A link in the robot's forearm passes motion from a crank to a lever at the wrist. Both arms are 16 mm long, so the link stays parallel to the forearm while they swing 40° each way.

Take the upper pivot as datum. The lower one is 111 mm away along the forearm. The crank's face and the lever's face aren't level: the lever's lies 4.5 mm further out. On each stands a shoulder screw, 5 mm in diameter, with 4.1 mm between face and head. We stock bronze bushes, 5 × 7 × 3.5 mm, for such pivots.

The load is 0.68 kN, push and pull, at the ends of the swing. Service is indoors, inside a closed shell, without regular greasing. 200 a year.

With the two faces 4.5 mm apart, a flat link would need a spacer under one pivot and a longer screw that bends more. So the link itself is stepped by 4.5 mm. Both ends are 3.5 mm thick, like the bushes, which leaves 0.6 mm of end play under the screw heads.

The step costs bending. If one end took all of it, 0.68 kN × 4.5 mm = 3.1 N m on a 10.5 × 3.5 mm section gives 143 MPa, with 18 from the direct force. 7075-T6 yields at about 500. In push the thin way buckles at about 2.1 kN, three times the load.

The step lies 76 to 84 mm from the upper pivot, and there the link is 8 mm thick.

The ends are round, with 7 mm reamed holes for the pressed bushes. That leaves 1.75 mm of metal at each side, at 55 MPa from the direct force. The step bends the eyes too, and they have a third of the link's width: all of the 3.1 N m would add 429 MPa there, 484 together, with hardly any margin to yield. But the faces and screw heads stop the link's tilt after 0.6 mm and hold the rest sideways. Worked as a beam clamped at both ends, as if the bushes had no play, an eye gets at most 1.2 N m. That is 168 MPa, or 223 with the direct force, under half of yield. Bending a step into 7075-T6 sheet risks cracks, so the link is milled from the block.

The part in OpenSCAD (millimetres):

```openscad
// Wrist link.

$fn = 96;

ELBOW_FORK = 112;
FOREARM = 265;
WRIST = [0, 0, ELBOW_FORK - FOREARM];
WRIST_DRIVE = [0, 0, -42];
LINK_THICK = 3.5;
LINK_X = [36.5, 41];
LINK_WIDTH = 10.5;
BORE = 7;
eps = 0.5;

LINK_LENGTH = WRIST_DRIVE.z - WRIST.z;
LINK_STEP = LINK_X[1] - LINK_X[0];

// A box between two values on each axis.
module block(x, y, z) {
    translate([x[0], y[0], z[0]])
        cube([x[1] - x[0], y[1] - y[0], z[1] - z[0]]);
}

module wrist_link_cuts() {
    for (p = [[0, 0, 0], [LINK_LENGTH, 0, LINK_STEP]])
        translate(p - [0, 0, eps])
            cylinder(d = BORE, h = LINK_THICK + 2 * eps);
}

// Stepped, so that its upper end lies deeper in the forearm.
module wrist_link() {
    difference() {
        linear_extrude(LINK_STEP + LINK_THICK)
            hull()
                for (x = [0, LINK_LENGTH])
                    translate([x, 0]) circle(d = LINK_WIDTH);
        block([-10, 76], [-9, 9], [LINK_THICK, 20]);
        block([84, 130], [-9, 9], [-1, LINK_STEP]);
        wrist_link_cuts();
    }
}

wrist_link();
```
